We need a cover for the reducer on the side of a robot's wrist. It keeps grease in and weld spatter out, and takes knocks from fixtures. No drive load passes through it.

It stands on the reducer's flange, 223 mm in diameter, which is the datum, with a 0.5 mm paper gasket between them to hold the grease. Four M5 threads, 10 deep, lie on a 208 mm circle at ±34° and ±122° from the tool's direction. Four things stand up from the flange and must be cleared: a ring of screw heads 8 high, reaching 193 mm in diameter; the reducer's body, 156 in diameter and 18 high; its output, 132 in diameter and 22 high; and an inner ring of screw heads, 115 in diameter and 30 high.

The wrist is greased from this side, through an M8 port that a technician can reach with the cover in place. Make 1,500 a year.

A plain round shell draws straight off a metal die, and A356 from a gravity die has a skin good enough to paint. Only the rim, the screw seats and the port are machined.

The outside follows the 223 mm flange, then curves in to a flat crown 137 mm across and 52 high, so there is no edge to catch. Inside, the rim opens at 197 mm and stays at least 1.6 mm clear of the outer screw heads. The roof lies 45 mm up, which leaves 7 mm of metal for knocks.

The rim is only 13 mm wide, so the screws can't have full bosses. Each sits in a 22 mm scallop that is open to the outside, on a seat 17 mm above the rim, and a straight key reaches it.

The M8 grease port lies 84 mm from the axis, where the shell slopes. It has its own 15 mm flat for the plug's head and breaks through into the grease room.

CAD program (build123d, mm):

```python
"""Dome. Its rim is at z = 0, on the gasket and so 0.5 over the flange; z points away from the flange, and x toward the tool."""

import math
from typing import NamedTuple
from build123d import *

STOCK = 3
LEAD_IN = 0.5
PITCH = {3: 0.5, 4: 0.7, 5: 0.8, 6: 1, 8: 1.25, 10: 1.5, 12: 1.75, 16: 2, 20: 2.5, 33: 2}
CLEAR = {3: 3.4, 4: 4.5, 5: 5.5, 6: 6.6, 8: 9, 10: 11, 12: 13.5, 16: 17.5, 20: 22}


def facing(way, x=0, y=0, z=0):
    """The plane through a point that looks along "+x", "-y" and so on; its first axis is x, or y if it looks along x."""
    normal = Vector([float(way[0] + "1") * (a == way[1]) for a in "xyz"])
    return Plane((x, y, z), x_dir=(0, 1, 0) if way[1] == "x" else (1, 0, 0), z_dir=normal)


def polar(r, angle):
    return r * math.cos(math.radians(angle)), r * math.sin(math.radians(angle))


def turned(profile, at=Plane.XY):
    """The solid of revolution of the points (diameter, z) about the plane's normal."""
    outline = Wire.make_polygon([at.from_local_coords((d / 2, 0, z)) for d, z in profile])
    return Solid.revolve(Face(outline), 360, Axis(at.origin, at.z_dir))


def ring(bore, d, low, high, at=Plane.XY, edge=0.0):
    """A ring, or a disc if the bore is 0; edge chamfers its corners."""
    e = edge
    outer = [(d - 2 * e, low), (d, low + e), (d, high - e), (d - 2 * e, high)] if e else [(d, low), (d, high)]
    inner = [(bore + 2 * e, high), (bore, high - e), (bore, low + e), (bore + 2 * e, low)] if e and bore else [(bore, high), (bore, low)]
    return turned(outer + inner, at)


def thread(male, d, pitch, start, end):
    return {"male": male, "d": d, "pitch": pitch, "from": list(start), "to": list(end)}


class Holes(NamedTuple):
    """Like holes from a face. kind: "drill", "tap" (d is the thread) or "ream"; sink: a counterbore's diameter and depth."""
    at: Plane
    points: list
    d: float
    depth: float
    kind: str = "drill"
    sink: tuple = ()
    above: float = 0  # metal that stands over the face at these holes

    @property
    def core(self):
        return {"tap": round(self.d - PITCH.get(self.d, 0) + 0.01, 1), "ream": round(self.d - 0.2, 1) if self.d <= 13 else round(self.d) - 0.5}.get(self.kind, self.d)

    @property
    def drilled(self):
        return self.depth + {"tap": 3 * PITCH.get(self.d, 0), "ream": 2}.get(self.kind, 0)

    def planes(self, lift=0):
        return [Plane(self.at.from_local_coords((u, v, lift)), self.at.x_dir, self.at.z_dir) for u, v in self.points]

    def solids(self):
        mouth = [(self.sink[0], self.above), (self.sink[0], -self.sink[1]), (self.d, -self.sink[1])] if self.sink else [(self.d, self.above)]
        floor = [(self.core, -self.depth), (self.core, -self.drilled)] if self.kind != "drill" else []
        return [turned([(0, self.above), *mouth, (self.d, -self.depth), *floor, (0, -self.drilled)], at) for at in self.planes()]

    def threads(self):
        return [thread(False, self.d, PITCH[self.d], at.origin, at.offset(-self.depth).origin) for at in self.planes()]

    def heads(self, place):
        """Where the screws through these holes bear."""
        return [place * at.location for at in self.planes(-self.sink[1] if self.sink else 0)]


class Seat(NamedTuple):
    """A face, machined to the diameter "face", and stepped bores (diameter, depth) under it or under its spigot (diameter, height)."""
    at: Plane
    face: float
    steps: tuple = ()
    above: float = STOCK + 1
    fits: tuple = (0,)  # the steps that take a spigot, bearing or seal, and so a lead-in
    spigot: tuple = ()
    groove: tuple = ()  # diameter, height over the face, width: for a circlip in a bore or an O-ring on the spigot
    island: float = 0  # a boss of this diameter stays standing

    def solids(self):
        top = self.spigot[1] if self.spigot else 0
        profile, z = [(self.island, top + self.above), (self.face, top + self.above), (self.face, 0)], top
        if self.spigot:
            profile += [(self.spigot[0], 0), (self.spigot[0], top - LEAD_IN), (self.spigot[0] - 2 * LEAD_IN, top)]
        for k, (d, depth) in enumerate(self.steps):
            profile += [(d + 2 * LEAD_IN, z), (d, z - LEAD_IN), (d, top - depth)] if k in self.fits else [(d, z), (d, top - depth)]
            z = top - depth
        solids = [turned([*profile, (self.island, z)], self.at)]
        if self.groove:
            d, low, width = self.groove
            solids.append(ring(*((d, self.spigot[0] + 2) if self.spigot else (0, d)), low, low + width, self.at))
        return solids


def cut(*solids):
    add(list(solids), mode=Mode.SUBTRACT, clean=False)


def machine(*features):
    """Cuts seats and holes, given singly or by name in dicts, out of the part that is being built."""
    for group in features:
        for feature in group.values() if isinstance(group, dict) else [group]:
            cut(*feature.solids())


DOME_ANGLES = (34, 122, -122, -34)
DOME_SCREWS = [polar(104, angle) for angle in DOME_ANGLES]
FORK_D = 223
DOME_HEIGHT, DOME_CROWN, DOME_SKIRT, DOME_SEAT = 52, 137, 23, 17
DOME_PORT = Holes(facing("+z", 84, 0, 38), [(0, 0)], 8, 16, "tap", (15, 1), 13)
DOME_RIM = dict(rim=Seat(facing("-z"), 240))
SCALLOP_D, SCALLOP_R = 22, 109.5  # the screws sit in scallops that are open to the outside
DOME_HOLES = dict(**{f"scallop_{k}": Seat(facing("+z", *polar(SCALLOP_R, angle), DOME_SEAT), SCALLOP_D, above=21) for k, angle in enumerate(DOME_ANGLES, 1)},
                  screws=Holes(facing("+z", z=DOME_SEAT), DOME_SCREWS, CLEAR[5], DOME_SEAT + 1), grease_port=DOME_PORT)


def dome_outside():
    with BuildPart() as part:
        with BuildSketch(Plane.XZ):
            with BuildLine():
                Polyline((DOME_CROWN / 2, DOME_HEIGHT), (0, DOME_HEIGHT), (0, -STOCK), (FORK_D / 2, -STOCK), (FORK_D / 2 - 0.6, DOME_SKIRT))
                ThreePointArc((FORK_D / 2 - 0.6, DOME_SKIRT), (92, 41), (DOME_CROWN / 2, DOME_HEIGHT))
            make_face()
        revolve(axis=Axis.Z)
    return part.part


def dome_core():
    return turned([(0, -STOCK), (197, -STOCK), (196, 10), (160, 30), (124, 45), (0, 45)])


with BuildPart() as part:
    add(dome_outside())
    cut(dome_core())
    machine(DOME_RIM, DOME_HOLES)

result = part.part
```
